This is the lower half of a plug-in battery module, 390 long and 63 wide, that carries all the contents and half of a pull handle, 35 mm out, loaded with 150 N; it must meet UL 94 V-0, and 50,000 are needed a year. Measured from the rear end, centreline and underside, a 2 mm board 56 wide lies 5.5 up, fixed on the centreline at 34 and 58 (in 4.5 mm sleeves), 106.7, 178.9, 255.1 and 327.3 and at (18.5, ±14); a 34 mm wide connector stands on it up to 22.5, its face 3.5 in, above a bay ledge 3 deep and 8.5 high. The lid meets it at 25.5, and at 20.25 in the handle, and is fixed from below at (11.5, ±23), (217, 0), (381, 0) and (420.5, -2); the 4 mm wide earthing fingers of a shield plate, which stands at 387.5 behind the front wall, come out at 372, through the floor at ±8 and ±24, through each side 7.7 up, and through the lid's sides 32.9 up, in windows that are open to the seam and that this part closes up to 29.6; and a latch spring is riveted to the far wall (+y, on the right seen from the handle) at 321 and 343, 15.3 up, its hook passing out at 366 to 379, up to 24.4, and its 9 mm wide end through the front wall, where it swings 7.5° inward to release. Air that carries off 55 W passes from end to end.

The shell needs a flame rating, many bosses and half a handle in one piece, so I mould it in V-0 PC-ABS with 2 mm walls and 1° draft. The connector and front openings run up to the rim and need no slides. The side finger windows, hook window and rivet seats do, so the mould has one slide each side. The rivet heads sink into 6 mm seats and stay clear of the bay.

Board bosses rise to 5.5 mm and lid towers to 25.5 mm. Both are cored from below by the 6.2 mm screw counterbores, which keeps their walls near 1.3 mm and leaves a 1.7 mm seat under each thread-forming screw. The two bosses at 34 and 58 are bored for sleeves instead. A 0.9 mm lip, 2 mm high, locates the lid. The rear underside is stepped 3.5 x 9 mm over the ledge. The handle's arm is pocketed to 1.6 mm walls so that it doesn't sink, and its half of the bar takes a screw from below.

CAD program (FreeCAD, mm):

```python
"""Lower shell."""

from math import radians, tan
import FreeCAD as App
import Part
from FreeCAD import Vector

LENGTH, WIDTH, HEIGHT, WALL = 390, 63, 40.5, 2
DRAFT, RIB_DRAFT, CORNER_R, EDGE_R = 1, 0.5, 1, 0.5
SEAM = 25.5
LIP = 0.9
LIP_H = 2
STEP_L, STEP_H = 3.5, 9
FRONT_VENTS, FRONT_VENT_Z = ((-22.2, 7), (-12.7, 7), (10.6, 10.8)), (6.5, 35.5)  # y and width of each
REAR_VENT_W, REAR_VENT_Z = 5, (12, 37)
LOWER_VENTS = (-24, 24)
RIB, RIB_L = 1.2, 12
MID = HEIGHT / 2
HANDLE_Y, HANDLE_W, HANDLE_OUT, ARM, BAR = -2, 7, 35, 4, 9
HANDLE_R, LOOP_R, ROOT_R = 5, 2.5, 3
PAD_OUT, PAD_H, PAD_FLARE = 7, 20, 3
ARM_POCKETS, ARM_WALL = ((4.5, 11.5), (12.7, 19.7), (20.9, 25)), 1.6
BAR_X = LENGTH + HANDLE_OUT - BAR / 2
FINGER_X = 372
FINGER_Y, FINGER_Z = (-24, -8, 8, 24), (-12.6, 12.6)
WINDOW_L, WINDOW_W, TONGUE_L = 13.5, 6.5, 19
SKIRT = 3.5
SHIELD_X = LENGTH - WALL - 0.55  # middle plane of the front plate
SHIELD_STOPS = (-16, 16)
LATCH_X, LATCH_Z = 346, 15.3
LEAF_T = 0.91
LEAF_W = 9
LEAF_R = 3.7
RIVETS = (-25, -3)
RIVET_HOLE = 3.1
RIVET_GRIP = 2.05
RIVET_SEAT = 6
HOOK_AT = 33
HOOK_L = 13
LATCH_SWING = 7.5  # degrees
LATCH_PRELOAD = 0.4  # the front notch's edge bends the latch spring so far inward, so that it presses on the edge
LATCH_ROOM = (LENGTH - LATCH_X) * tan(radians(LATCH_SWING)) + LEAF_T
CELL_L = 65.2
PACK_X = 217
CELL_GAP = 7
MID_GAP = 11
ROWS = [PACK_X + side * (MID_GAP / 2 + CELL_L / 2 + k * (CELL_L + CELL_GAP))
        for side, k in ((-1, 1), (-1, 0), (1, 0), (1, 1))]
SADDLE_X = 24
SEAT = 1.7
SEAT_HOLE = 3.7
COUNTERBORE = 6.2
TOWER_D = 8.8
SLEEVE_D, SLEEVE_L = 4.5, 2  # sleeves keep the sink screws' load off the plastic
BAR_BORE = 4.5
BAR_HOLE = 2.4
BAR_SEAT = 2.5
TOWERS = [(11.5, -23), (11.5, 23), (PACK_X, 0), (381, 0)]
BOARD_Z = 5.5
BOARD_T = 2
BOARD_TOP = BOARD_Z + BOARD_T
PLUG_W = 34
SINK_X = 46
SINK_SCREW_X = (-12, 12)
SINK_SCREWS = [(SINK_X + x, 0) for x in SINK_SCREW_X]
CRADLE_SCREWS = [(x, 0) for x in ROWS]
PLUG_SCREWS = [(18.5, -14), (18.5, 14)]  # they lead the mating force into the shell, past the solder
BOARD_SCREWS = SINK_SCREWS + CRADLE_SCREWS + PLUG_SCREWS


def slope(height, angle=DRAFT):
    return abs(height) * tan(radians(angle))


def box_at(x, y, length, width, z0, z1):
    """A box centred on x, y."""
    return Part.makeBox(length, width, z1 - z0, Vector(x - length / 2, y - width / 2, z0))


def rounded_box(x, y, length, width, z0, z1, r):
    """A box centred on x, y with rounded upright edges."""
    box = box_at(x, y, length, width, z0, z1)
    return box.makeFillet(r, [e for e in box.Edges if abs(e.tangentAt(e.FirstParameter).z) > 0.9])


def rectangle(x, y, z, length, width):
    """A level rectangular wire centred on x, y."""
    corners = [Vector(x + i * length / 2, y + j * width / 2, z) for i, j in ((-1, -1), (1, -1), (1, 1), (-1, 1))]
    return Part.makePolygon(corners + corners[:1])


def profile(points, width):
    """A side view, given as x and z, extruded to a width centred on y = 0."""
    corners = [Vector(x, -width / 2, z) for x, z in points]
    return Part.Face(Part.makePolygon(corners + corners[:1])).extrude(Vector(0, width, 0))


def bottom_edges(shape):
    low = min(e.CenterOfMass.z for e in shape.Edges)
    return [e for e in shape.Edges if e.CenterOfMass.z < low + 0.001]


def frustum(length0, width0, length1, width1, height):
    """A block on z = 0 that changes from one length x width to another."""
    wedge = Part.makeWedge(-length0 / 2, 0, -width0 / 2, -width1 / 2, -length1 / 2,
                           length0 / 2, height, width0 / 2, width1 / 2, length1 / 2)
    return wedge.rotated(Vector(0, 0, 0), Vector(1, 0, 0), 90)


def block(places, length, width, z0, z1, angle=DRAFT, r=0):
    """Drafted blocks: length x width at z0, narrowing toward z1."""
    height, inset = abs(z1 - z0), slope(z1 - z0, angle)
    if r:
        x, y = length / 2 - r, width / 2 - r  # axes of the conical corners
        corners = [Part.makeCone(r, r - inset, height, Vector(i * x, j * y, 0)) for i in (-1, 1) for j in (-1, 1)]
        along = frustum(length, 2 * y, length - 2 * inset, 2 * y, height)
        across = frustum(2 * x, width, 2 * x, width - 2 * inset, height)
        solid = along.fuse([across] + corners).removeSplitter().Solids[0]
    else:
        solid = frustum(length, width, length - 2 * inset, width - 2 * inset, height)
    if z1 < z0:
        solid = solid.rotated(Vector(0, 0, 0), Vector(1, 0, 0), 180)
    return [solid.translated(Vector(x, y, z0)) for x, y in places]


def post(places, d, z0, z1):
    """Drafted bosses or cored holes: d across at z1, widening toward z0."""
    return [Part.makeCone(d / 2 + slope(z1 - z0, RIB_DRAFT), d / 2, z1 - z0, Vector(x, y, z0)) for x, y in places]


def make_loop_opening(top):
    """The room inside the handle's loop, as the shell lies with its floor down."""
    inner = BAR_X - BAR / 2
    opening = profile([(LENGTH + 0.05 + slope(SEAM - ARM), ARM), (inner, ARM), (inner + slope(top - ARM), top),
                       (LENGTH + 0.05 + slope(SEAM - ARM) - slope(top - ARM), top)], WIDTH)
    return opening.makeFillet(LOOP_R, [max(bottom_edges(opening), key=lambda e: e.CenterOfMass.x)])


def make_handle_half(rim):
    """One arm and half of the bar, with the finger pad on the near side and a root on the front wall."""
    near, far, outer = HANDLE_Y - HANDLE_W / 2, HANDLE_Y + HANDLE_W / 2, LENGTH + HANDLE_OUT
    pad_z, root_w = MID - PAD_H / 2, HANDLE_W + 2 * ROOT_R
    side = profile([(LENGTH - 1, 0), (outer - slope(MID), 0), (outer, MID), (LENGTH + 1, MID),
                    (LENGTH + 1, ARM), (LENGTH - 1, ARM)], WIDTH)
    side = side.makeFillet(HANDLE_R, [max(bottom_edges(side), key=lambda e: e.CenterOfMass.x)])
    section = [Vector(LENGTH - 1, y, z) for y, z in (
        (near, 0), (far, 0), (far + slope(MID), MID), (near - PAD_OUT - slope(PAD_H / 2), MID),
        (near - PAD_OUT, pad_z), (near - PAD_FLARE, pad_z),
        (near - slope(pad_z - PAD_FLARE), pad_z - PAD_FLARE))]
    handle = Part.Face(Part.makePolygon(section + section[:1])).extrude(Vector(HANDLE_OUT + 2, 0, 0)).common(side)
    handle = handle.makeFillet(0.8, [e for e in handle.Edges if e.CenterOfMass.y < near - PAD_OUT + 0.1
                                     and e.CenterOfMass.z < MID - 1 and e.CenterOfMass.x > BAR_X])
    root_cuts = [Part.makeCylinder(ROOT_R, ARM, Vector(LENGTH + ROOT_R + 0.4, HANDLE_Y + i * (root_w - 0.1) / 2, 0))
                 for i in (-1, 1)]
    root = box_at(LENGTH + 1, HANDLE_Y, 2 * ROOT_R - 1, root_w, 0, ARM).cut(root_cuts)
    # the wall leans back over the arm
    wall = box_at(LENGTH, HANDLE_Y, 2, root_w, ARM, rim)
    handle = handle.fuse([root, wall]).cut(make_loop_opening(HEIGHT))
    for x0, x1 in ARM_POCKETS:
        handle = handle.cut(block([(LENGTH + (x0 + x1) / 2, HANDLE_Y)], x1 - x0, HANDLE_W - 2 * ARM_WALL,
                                  ARM + LOOP_R, ARM_WALL, r=0.6))
    return handle.cut(block([(BAR_X + 0.2, near - PAD_OUT / 2 + 0.4)], BAR - 4, PAD_OUT - 3, MID, pad_z + WALL,
                            r=0.6))  # the pad is cored


def make_floor_windows():
    return block([(FINGER_X, y) for y in FINGER_Y], WINDOW_L + 0.1, WINDOW_W + 0.1, WALL, 0)


def make_trough(rim, vent_z):
    """What both shells share, floor down: walls, finger windows, front vents and half of the handle."""
    cavity = block([(LENGTH / 2, 0)], LENGTH - 2 * WALL, WIDTH - 2 * WALL, rim, WALL, r=CORNER_R)[0]
    cavity = cavity.makeFillet(EDGE_R, bottom_edges(cavity))
    trough = block([(LENGTH / 2, 0)], LENGTH, WIDTH, rim, 0, r=CORNER_R)[0]
    trough = trough.makeFillet(EDGE_R, bottom_edges(trough))
    trough = trough.fuse(make_handle_half(rim)).cut(cavity).cut(make_floor_windows())
    for y, width in FRONT_VENTS:
        trough = trough.cut(block([(LENGTH - 1, y)], 5, width, rim, vent_z, RIB_DRAFT))
    return trough.fuse(block([(SHIELD_X - SKIRT - 2.2, y) for y in SHIELD_STOPS], 4, RIB, WALL, WALL + 3, RIB_DRAFT))


def make_rim(depth, inside, z0, z1):
    """A ring along the seam, from so deep in the wall to so far inside it."""
    hollow = rounded_box(LENGTH / 2, 0, LENGTH - 2 * (WALL + inside), WIDTH - 2 * (WALL + inside), z0, z1, CORNER_R)
    return rounded_box(LENGTH / 2, 0, LENGTH - 2 * (WALL - depth), WIDTH - 2 * (WALL - depth), z0, z1,
                       CORNER_R + LIP - depth / 2).cut(hollow)


LATCH_Y = WIDTH / 2 - WALL - slope(SEAM - LATCH_Z)  # the far wall's inner face
SILL = MID + FINGER_Z[1] - WINDOW_W / 2  # lower edge of the upper side windows


def make_side_openings(side):
    """What a side slide forms in the lower shell: the finger window, and on the far side the latch's seats."""
    wall_y = side * (WIDTH - WALL) / 2
    window_z = MID + FINGER_Z[0]
    openings = [box_at(FINGER_X, wall_y, WINDOW_L, WALL + 2, window_z - WINDOW_W / 2, window_z + WINDOW_W / 2)]
    if side > 0:
        hook_z, hook_h = LATCH_Z + (LEAF_W + LEAF_R + LEAF_T) / 2, LEAF_R + LEAF_T + 1
        openings.append(box_at(LATCH_X + HOOK_AT - HOOK_L / 2 + 0.2, wall_y, HOOK_L + 1, WALL + 2,
                               hook_z - hook_h / 2, hook_z + hook_h / 2))
        for x in RIVETS:
            openings.append(Part.makeCylinder(RIVET_HOLE / 2, WALL + 2,
                                              Vector(LATCH_X + x, WIDTH / 2 - WALL - 1, LATCH_Z), Vector(0, 1, 0)))
            openings.append(Part.makeCylinder(RIVET_SEAT / 2, WALL,
                                              Vector(LATCH_X + x, LATCH_Y - LEAF_T + RIVET_GRIP, LATCH_Z),
                                              Vector(0, 1, 0)))
    return openings


def make_underside_hollows():
    """The step under the rear end, and the counterbored screw holes."""
    hollows = [profile([(-1, STEP_H), (-1, 0), (STEP_L + slope(STEP_H), 0), (STEP_L, STEP_H)], WIDTH + 2)]
    for places, z, seat, hole in ((TOWERS, SEAM, SEAT, SEAT_HOLE), (CRADLE_SCREWS + PLUG_SCREWS, BOARD_Z, SEAT, SEAT_HOLE),
                                  (SINK_SCREWS, BOARD_Z, SLEEVE_L, SLEEVE_D + 0.15)):
        hollows += post(places, COUNTERBORE, 0, z - seat) + post(places, hole, z - seat, z)
    return (
        hollows
        + post([(BAR_X, HANDLE_Y)], BAR_BORE, 0, MID - BAR_SEAT)
        + post([(BAR_X, HANDLE_Y)], BAR_HOLE, MID - BAR_SEAT, MID)
    )


top = SEAM + LIP_H
shell = make_trough(SEAM, FRONT_VENT_Z[0])
# The wall behind the rear step
step_wall = profile([(1, STEP_H + WALL), (1, 1), (STEP_L + WALL + slope(STEP_H), 1), (STEP_L + WALL, STEP_H + WALL)],
                    WIDTH - 2)
shell = shell.fuse(step_wall)
# Lip, left off at the rear so that the shells may differ in length; tongues that close the upper side windows
shell = shell.fuse(make_rim(LIP, 0, SEAM, top))
shell = shell.cut(box_at(0, 0, 4 * WALL, WIDTH, SEAM, top))
for side in (-1, 1):
    tongue_y = side * (WIDTH - WALL) / 2
    tongue = Part.makeLoft([rectangle(FINGER_X, tongue_y, SEAM, TONGUE_L, WALL),
                            rectangle(FINGER_X, tongue_y, SILL, WINDOW_L - 0.4, WALL - 0.15)], True, True)
    shell = shell.fuse(tongue).cut(make_side_openings(side))
# Notches for vents, latch and connector
for y, width in FRONT_VENTS:
    shell = shell.cut(block([(LENGTH - 1, y)], 5, width + 2 * slope(LIP_H, RIB_DRAFT), top, SEAM, RIB_DRAFT))
shell = shell.cut(block([(1, y) for y in LOWER_VENTS], 5, REAR_VENT_W, SEAM, REAR_VENT_Z[0], RIB_DRAFT))
shell = shell.cut(block([(LENGTH - 1, LATCH_Y - (LATCH_ROOM + LATCH_PRELOAD) / 2)], 5,
                        LATCH_ROOM - LATCH_PRELOAD + 2 * slope(top - LATCH_Z), top, LATCH_Z - LEAF_W / 2 - 0.6))
shell = shell.cut(block([(STEP_L, 0)], 10, PLUG_W + 0.8, top, BOARD_TOP - 0.2, RIB_DRAFT))
# Ribs under the board's edges, between which air passes; screw towers and board bosses
ribs = [SINK_X] + [x + side * SADDLE_X for x in ROWS for side in (-1, 1)]
shell = (
    shell
    .fuse(block([(x, side * (WIDTH - WALL - RIB_L) / 2) for x in ribs for side in (-1, 1)],
                RIB, RIB_L, WALL, BOARD_Z, RIB_DRAFT))
    .fuse(block([(x, y * 1.2) for x, y in TOWERS[:2]], RIB + 0.2, 5, WALL, SEAM - 2, RIB_DRAFT))
    .fuse(post(TOWERS, TOWER_D, WALL, SEAM))
    .fuse(post(BOARD_SCREWS, TOWER_D, WALL, BOARD_Z))
    .cut(make_underside_hollows())
)

result = shell.removeSplitter()
Part.show(result)
```
